This is the landing leg of an 8.5 kg drone, one under the end of each arm.

- The arm's axis is level, 310 mm above the floor. The arm is a 20 mm tube, and the leg stands upright with its axis 22 mm to the side.
- Two brackets, one on each side of the leg along the arm, reach 12 mm above and below the arm's axis. They slide on the arm to suit the leg's thickness.
- Two M3 bolts, parallel to the arm, cross the leg 7.5 mm above and below that height.
- A rubber foot holds the lower end 3 mm off the floor. A bonded metal plug, made to suit, fills the top 26 mm.
- Worst landing: 125 N upward at the foot, with 40 N along the arm.
- Low mass matters. 40 a year.

The 40 N along the arm sizes the leg. Just below the plug its moment is 40 N × 296 mm = 11.8 N·m. With the 125 N pressing on it, the foot of a 10 × 1 mm tube also bends 21.2 mm aside, which adds 125 N × 21.2 mm = 2.7 N·m. The tube has a section modulus of 58 mm³, so the 14.5 N·m give 250 MPa, and plain compression brings it to 254 MPa. An 8 × 1 mm tube bends further, and would see about 580 MPa.

In 7075-T6, which yields near 480 MPa, the larger tube has a factor of 1.9 and weighs 25 g. The smaller one would stay bent. In 6061 the larger tube's factor would be only 1.1.

The leg is sawn to 319 mm, from the top of the rubber foot to the brackets' upper edge. Two 3.2 mm holes are drilled right through, 299.5 and 314.5 mm from the lower end. Both lie in the plugged length, so the bolts can be tightened without flattening the tube.

Anodising protects it outdoors. Nothing else is needed: no bend, no weld, no thread.

The part in OpenSCAD (millimetres):

```openscad
// Leg, upright: z = 0 is its lower end, 3 mm above the floor, and y runs along the arm.

$fn = 96;

SIDES = [1, -1];
CLEAR = 3.2;  // close clearance hole, M3
ARM_Z = 310;
LEG_D = 10;
LEG_WALL = 1;
LEG_BOLT = 7.5;
FOOT_H = 3;
LEG_TOP = ARM_Z + 12;
LEG_L = LEG_TOP - FOOT_H;
eps = 0.1;

// Holes right through a tube of diameter d that lies along z.
module across(d, stations, size) {
    for (z = stations)
        translate([0, 0, z])
            rotate([90, 0, 0])
                cylinder(d = size, h = d + 2 * eps, center = true);
}

difference() {
    cylinder(d = LEG_D, h = LEG_L);
    translate([0, 0, -eps])
        cylinder(d = LEG_D - 2 * LEG_WALL, h = LEG_L + 2 * eps);
    across(LEG_D, [for (side = SIDES) ARM_Z - FOOT_H + side * LEG_BOLT], CLEAR);
}
```
